**Support for the free end of a scrubbing roller**

- The roller is driven from its other end and turns at 1,000 rpm. To change it, the user pulls this end's bearing plate away sideways, and the stub must come out of the roller with it.
- Datum: 1 mm outside the roller's end; outward is positive.
- Roller core: 42 mm outside, 28 mm bore, with a flat 9.15 mm from the axis.
- Bearing 6001 (12 × 28 × 8) sits from 10 to 18 in a cap whose outer face is at 20. Beyond the bearing, the cap's bore is 23 mm.
- The roller may float 2 mm endways in all, and no more.
- Load: 45 N, more in knocks; no drive torque.
- Detergent, grit and hair. 400 a year.

The stub must stay with the bearing and let go of the roller. So its journal is 12.01 mm, a press fit in the bearing's inner ring, and its dog is 27.7 mm, 0.3 mm loose in the core. The dog is 12 mm deep and has a flat at 9 mm, so it turns with the roller and the wear goes into the bearing instead of the plastic bore.

A 32 × 2 mm flange faces the core's end and limits the float. Behind it a 16.5 mm collar runs to 10 and sets the bearing's place by its inner ring only. The journal ends at 19, 1 mm past the bearing and inside the cap.

Strength is no issue: 45 N at the bearing's middle, 4 mm from the shoulder, gives about 1 MPa in the 12 mm section.

It is turned from 303 stainless, since the flange stands in dirty water. Both ends have a 0.5 mm lead-in, one for the press and one for finding the core by feel.

CAD program (CadQuery, mm):

```python
"""Idler stub."""

import cadquery as cq

LEAD_IN = 0.5
JOURNAL_GRIP = 0.01
ROLLER_BORE = 28
ROLLER_PLAY = 0.3
ROLLER_BEARING = (12, 28, 8)  # 6001-2RS C3
STUB_DEEP, STUB_FLANGE, STUB_COLLAR = 12, (32, 2), (16.5, 10)

STUB_JOURNAL = STUB_COLLAR[1] + ROLLER_BEARING[2]
STUB_DOG, STUB_FLATS = ROLLER_BORE - ROLLER_PLAY, (9, ROLLER_BEARING[0] / 2 - 1)


def stub():
    """A short shaft with a flatted dog for the roller's core; z = 0 is the flange's inner face, 1 mm outside the roller's end."""
    (flange, thick), (collar, long), journal = STUB_FLANGE, STUB_COLLAR, ROLLER_BEARING[0] + JOURNAL_GRIP
    blank = (
        cq.Workplane("XY", origin=(0, 0, -STUB_DEEP))
        .circle(STUB_DOG / 2).extrude(STUB_DEEP)
        .faces(">Z").workplane().circle(flange / 2).extrude(thick)
        .faces(">Z").workplane().circle(collar / 2).extrude(long - thick)
        .faces(">Z").workplane().circle(journal / 2).extrude(STUB_JOURNAL + 1 - long)
        .faces("<Z or >Z").edges().chamfer(LEAD_IN)
    )
    return flatted(blank, STUB_FLATS[0], -STUB_DEEP, 0)


def flatted(blank, flat, low, high):
    waste = (
        cq.Workplane("XY")
        .box(5, 30, high - low, centered=(False, True, False))
        .translate((flat, 0, low))
    )
    return blank.cut(waste)


result = stub()
```
